A compressed-air bottle, 84 mm in diameter and 1.2 kg with its tap, lies aslant on a combat robot with its axis 104 mm above the baseplate. It needs a support under each end. The one at the tap end is centred 16 mm from the bottle's end, whose edge is rounded to a 12 mm radius. Beside that support lies a drill 52 mm in diameter, its axis 33 mm above the plate and, seen from above, 49.5 mm from the support's middle and at 27° to its faces. At each support a nylon tie passes over the bottle and down through slots in the plate, 42 mm each side of the axis.

Two 4 × 30 mm wood screws come up through the 6 mm plate, 20 mm each side of the axis. Separate stops, 18 mm wide, stand against the supports' outer faces and hold the bottle lengthwise. A hard landing loads each support with about 175 N downwards. The service is indoors, and two supports are needed.

I choose a beech board on edge, 18 mm thick, because the load is almost all downwards and the ties do the holding. A seat of 42 mm radius, centred 104 mm up, fits the bottle and leaves 62 mm of wood beneath it.

The top is cut off at 76 mm, 28 mm below the bottle's axis. The seat is then 63 mm wide, enough to centre the bottle while it is tied. At the tap end the bottle's rounded edge leaves 13 mm of the board's 18 mm bearing, so at 175 N the pressure there is 175 / (63 × 13), or about 0.21 MPa. The 68 mm width leaves a narrow land beside the seat and keeps 8 mm to each tie slot. A square corner would have no real clearance to the drill: it would reach 34 sin 27° + 9 cos 27°, or 23.5 mm, toward the drill's axis, and 49.5 − 23.5 − 26 leaves nothing for paint or play. That upright corner therefore has a 2 mm chamfer over its full height, which takes 2 sin 27° off the reach and opens a gap of 0.9 mm. Both supports are made alike, and the one at the tap end is fitted with its chamfer toward the drill.

Two pilot holes, 26 mm deep, take the base screws, which reach 24 mm into the wood. The outer face stays flat for the stop. The outline is routed with the board on its face, the chamfer is planed, and the foot is drilled in a jig.

CAD program (CadQuery, mm):

```python
"""Bottle rest."""

import cadquery as cq

PILOT = 2.8
PLATE_T, PLATE_Z = 6, 36  # quarter-inch plywood in the 6 mm stock size
TOP = PLATE_Z + PLATE_T
PLY_T = 18
BOTTLE_D = 84
BOTTLE_AT = (188, -61, 146)
REST_W = 68
REST_DROP = 28
REST_CHAMFER = 2  # on the upright corner that passes the drill
REST_SCREWS = (-20, 20)


def seat_block(width, height, centre, radius):
    """A board on edge with a round seat in its top."""
    seat = cq.Workplane("XZ").center(0, centre).circle(radius).extrude(PLY_T, both=True)
    return cq.Workplane("XY").box(width, PLY_T, height, centered=(True, True, False)).cut(seat)


centre = BOTTLE_AT[2] - TOP
rest = seat_block(REST_W, centre - REST_DROP, centre, BOTTLE_D / 2)
rest = rest.edges("|Z").edges("<X and <Y").chamfer(REST_CHAMFER)
pilots = cq.Workplane("XY").pushPoints([(x, 0) for x in REST_SCREWS]).circle(PILOT / 2).extrude(26)
rest = rest.cut(pilots)

result = rest
```
